We need one stiffening rib that serves all the narrow ledges of a gantry frame, 1,584 a year. It is welded into the right-angled corner between an upright face and a plate.

Measured from that corner, the plate's ledge is 75 mm deep at the tightest places, 90 mm at the column bases and up to 125 mm elsewhere. The lowest upright is 180 mm high. A weld already runs along the corner.

The worst place is a column base, where a row of bolts stands 50 mm from the column's face. Two ribs share that row, and each may have to carry 50 kN, up or down, as the carriages start and stop. The frame stands indoors.

The rib must fit a 75 mm ledge and still carry 50 kN at 50 mm from the upright, which is 2.5 kN m.

I make it 65 mm deep, so 10 mm of the tightest ledge is left for the weld round its end, and 150 mm high, which stays below the 180 mm upright. One size for every ledge means one cutting file and no sorting at the welding bench.

It is laser-cut from 12 mm S235 and painted with its weldment. The inner corner is cut off by 15 mm to clear the existing weld, so 135 mm of height remains at the root: 2,500,000 / (12 x 135² / 6) = 69 MPa, even if the plate itself gives no help. Both tips end in 15 mm lands instead of points, which would burn away in welding.

CAD program (build123d, mm):

```python
"""Small gusset."""

from build123d import *

GUSSET_T = 12
GUSSET_LAND = 15
GUSSETS = {"Long gusset": (290, 150), "Wide gusset": (135, 150), "Small gusset": (65, 150), "Ram rib": (60, 90), "Bracket rib": (130, 135)}
Z = Vector(0, 0, 1)
UNDER = (Align.CENTER, Align.CENTER, Align.MAX)


def top(z):
    return Plane.XY.offset(z)


def holes(d, points, plane, depth):
    """Holes from a plane into the piece that is being built."""
    with Locations(plane), Locations(*points):
        Cylinder(d / 2, depth, align=UNDER, mode=Mode.SUBTRACT)


def shaped_plate(outline, t, *drillings):
    with BuildPart() as piece:
        with BuildSketch():
            Polygon(*outline, align=None)
        extrude(amount=t, dir=Z)
        for d, points in drillings:
            holes(d, points, top(t), t)
    return piece.part


name = "Small gusset"

(w, h), land = GUSSETS[name], GUSSET_LAND

result = shaped_plate([(land, 0), (w, 0), (w, land), (land, h), (0, h), (0, land)], GUSSET_T)
```
